Three shafts run inside one another through a robot's forearm. This is the outermost; it brings the roll drive from the gears at the elbow to a reducer near the wrist.

Datum: front face of the rear ball bearing, forward positive.
- Ball bearing 60 x 95 x 18, from -18 to 0; the shaft locates against it.
- Drive wheel hub from -58 to -18, bore 59.95 mm, pressed on and keyed.
- Another wheel's hub fills that bore from behind up to -43.
- Reducer hub: bore 60.04 mm, from 616 to 653, keyed and bonded.
- The next shaft inside is 41 mm thick. It is steadied by a needle bearing, 47 mm outside, at -34 to -14, which sits in this shaft.
- Torque up to 41 N m both ways, up to 2,800 rpm, in grease.
- 200 a year.

The torque is small for such a diameter: 41 N m gives under 2 MPa in the tube. What fits inside and outside sets the size.

I start from drawn 42CrMo4 tube, 61 mm outside and 46 mm inside, sawn to 694 mm. That leaves 2.5 mm all round the inner shaft. Only the two ends are ground, to 60.01 mm. The shoulder that remains at the front stops the reducer's hub. A like one can't stop the ball bearing at the rear: it is only 0.5 mm high, and the bearing's inner ring has a corner of at least 1.1 mm, so the step would miss the ring's face by 0.6 mm or more. The rear seat is therefore ground 6 mm further, to +6, and a steel collar, 59.95 mm in the bore, 68 mm outside and 6 mm wide, is shrunk on there for the bearing to stop against. Heated to 200 °C, the collar opens by 0.12 mm and slides on from the rear; its bore is chamfered by only 0.3 mm, so the step at +6 does stop it. The model below shows tube and collar as one piece. At the rear the bore is opened to 47 mm over 28 mm for the needle bearing.

There the wall is only 6.5 mm. A standard 10 x 8 key, sunk 5 mm, would leave 1.5 mm under it. The low 10 x 6 key is sunk 3.7 mm and leaves 2.8 mm, so both ends use it. The tube's first whirling speed is near 20,000 rpm, far above its running speed.

The part in OpenSCAD (millimetres):

```openscad
// J4 shaft.

$fn = 180;
eps = 0.1;

SEAT_FIT = 0.01;  // k5, under the inner ring of a bearing

// A parallel key to DIN 6885, with the depth of its seat in the shaft
key_wide = 10;
key_high = 6;
key_sunk = 3.7;

// Drawn tube 1 mm over d, ground to d up to the two shoulders;
// z counts forward from the elbow's axis; the brief's datum is at z = 274.
d = 60;
bore = 46;
ends = [232, 926];
shoulders = [280, 890];
keys = [[234, 254], [898, 918]];
seat = [232, 260];

// A steel ring, shrunk on; the rear bearing stops against it
collar_d = 68;
collar_z = 274;

fit = d + SEAT_FIT;

// The shaft with its collar, before boring
module turned() {
    rotate_extrude()
        polygon([
            [0, ends[0]],
            [fit / 2, ends[0]],
            [fit / 2, collar_z],
            [collar_d / 2, collar_z],
            [collar_d / 2, shoulders[0]],
            [(d + 1) / 2, shoulders[0]],
            [(d + 1) / 2, shoulders[1]],
            [fit / 2, shoulders[1]],
            [fit / 2, ends[1]],
            [0, ends[1]]
        ]);
}

// A key's seat in a shaft, on +x
module keyseat(z0, z1) {
    translate([d / 2 - key_sunk, 0, 0])
        rotate([90, 0, 90])
            linear_extrude(key_high)
                hull()
                    for (z = [z0 + key_wide / 2, z1 - key_wide / 2])
                        translate([0, z]) circle(d = key_wide);
}

difference() {
    turned();
    translate([0, 0, ends[0] - eps])
        cylinder(d = bore, h = ends[1] - ends[0] + 2 * eps);
    translate([0, 0, seat[0] - eps])
        cylinder(d = bore + 1, h = seat[1] - seat[0] + eps);
    for (span = keys)
        keyseat(span[0], span[1]);
}
```
